- Takes power from a motor pinion and carries a toy's propeller, at up to 12,000 rpm and 3.1 mN·m.
- Datum: z 0 on the shoulder of its shaft. Above it the shaft is 1.6 across, 3.6 long and knurled.
- Pinion: acetal, 11 teeth, module 0.3, 20°, profile shift +0.35, from z 0.3 to 3.3, with its axis 6.15 away.
- A brass bush flange, 3.5 across, lies 0.1 below z 0 and may rub.
- Propeller: its socket is 3.48 across with flats 2.98 apart. It starts at z 2.9 and bottoms at z 8.3. A 1.4 x 4 mm screw comes down through its 0.9 mm floor.
- The shell lifts off over the gear through a 9.9 mm hole.
- For service, a pin from above must be able to push the shaft out.
- Room air, dry to humid. 800,000 a year.

Wheel and propeller seat are one nylon moulding. PA6 runs well against acetal and takes a thread-forming screw.

The centres fix the teeth: 0.15 x (11 + 30) = 6.15, so 30 teeth, shifted by -0.35 to suit the pinion. The wheel is 9.4 mm across and passes the hole. At 3.1 mN·m a tooth carries 0.7 N on a 2 mm face. Nylon swells in damp air, so the teeth are thinned by 0.08 mm and the round roots are deep, with 0.165 mm of tip clearance.

Below the web a hub 3.6 across and 0.7 high runs on the bush. The gates sit in three wells, 0.4 deep, which keep their stubs off that face.

The bore is 1.52 mm, tight on the knurl. Above it a 1.1 mm pilot runs right through the post, for the propeller's screw and for the service pin. The post is 3.4 across with flats at 2.9 that drive the propeller.

The part in CadQuery (millimetres):

```python
"""Rotor gear."""

import math
import cadquery as cq

MODULE, PRESSURE_ANGLE, SHIFT = 0.3, 20, 0.35
GEAR_THINNING = 0.08
DEDENDUM = 1.55  # in modules; the roots are round, and leave the nylon wheel room to swell
GEAR_TEETH = 30
GEAR_Z, GEAR_FACE = 27.6, 2
GEAR_HUB_D, GEAR_HUB_H, GEAR_BORE = 3.6, 0.7, 1.52
GATE_R, GATE_WELL_D, GATE_WELL_DEPTH, GATE_COUNT = 2.9, 1.6, 0.4, 3  # sunk under the web, off the hub's running face
POST_D, POST_FLATS, POST_TOP = 3.4, 2.9, 35.9  # the flats carry the torque, so the screw only holds the propeller down
SEAT_L = 3.6
SMALL_PILOT = 1.1


def level(z):
    return cq.Workplane("XY", origin=(0, 0, z))


def post_outline(z):
    """The gear's post, whose two flats drive the propeller."""
    r, y = POST_D / 2, POST_FLATS / 2
    x = math.sqrt(r**2 - y**2)
    return (
        level(z)
        .moveTo(x, -y)
        .threePointArc((r, 0), (x, y))
        .lineTo(-x, y)
        .threePointArc((-r, 0), (-x, -y))
        .close()
    )


def gear_outline(teeth, shift, thinning, z):
    """Involute teeth, the first one on +x."""
    pressure, pitch = math.radians(PRESSURE_ANGLE), MODULE * teeth / 2
    base, tip, root = pitch * math.cos(pressure), pitch + MODULE * (1 + shift), pitch - MODULE * (DEDENDUM - shift)
    involute = lambda a: math.tan(a) - a
    thickness = MODULE * (math.pi / 2 + 2 * shift * math.tan(pressure)) - thinning
    half = lambda r: thickness / (2 * pitch) + involute(pressure) - involute(math.acos(base / r))
    polar = lambda r, a: (r * math.cos(a), r * math.sin(a))
    step, middle = 2 * math.pi / teeth, (base + tip) / 2
    outline = level(z).moveTo(*polar(base, -half(base)))
    for a in (i * step for i in range(teeth)):
        outline = (
            outline
            .threePointArc(polar(middle, a - half(middle)), polar(tip, a - half(tip)))
            .lineTo(*polar(tip, a + half(tip)))
            .threePointArc(polar(middle, a + half(middle)), polar(base, a + half(base)))
            .threePointArc(polar(root, a + step / 2), polar(base, a + step - half(base)))
        )
    return outline.close()


face, top = GEAR_HUB_H + GEAR_FACE, POST_TOP - GEAR_Z
seat = SEAT_L + 0.3

hub = level(0).circle(GEAR_HUB_D / 2).extrude(GEAR_HUB_H)
wheel = gear_outline(GEAR_TEETH, -SHIFT, GEAR_THINNING, GEAR_HUB_H).extrude(GEAR_FACE)
post = post_outline(face).extrude(top - face, taper=0.5).faces(">Z").edges().chamfer(0.2)
gates = (
    level(GEAR_HUB_H)
    .polarArray(GATE_R, 0, 360, GATE_COUNT)
    .circle(GATE_WELL_D / 2)
    .extrude(GATE_WELL_DEPTH, taper=20)
)
bore = (
    cq.Workplane("XZ")
    .polyline([
        (0, 0),
        (GEAR_BORE / 2 + 0.08, 0),
        (GEAR_BORE / 2, 0.3),
        (GEAR_BORE / 2, seat),
        (SMALL_PILOT / 2, seat),
        (SMALL_PILOT / 2, top),
        (0, top),
    ])
    .close()
    .revolve(360, (0, 0), (0, 1))
)

result = hub.union(wheel).union(post).cut(gates).cut(bore)
```
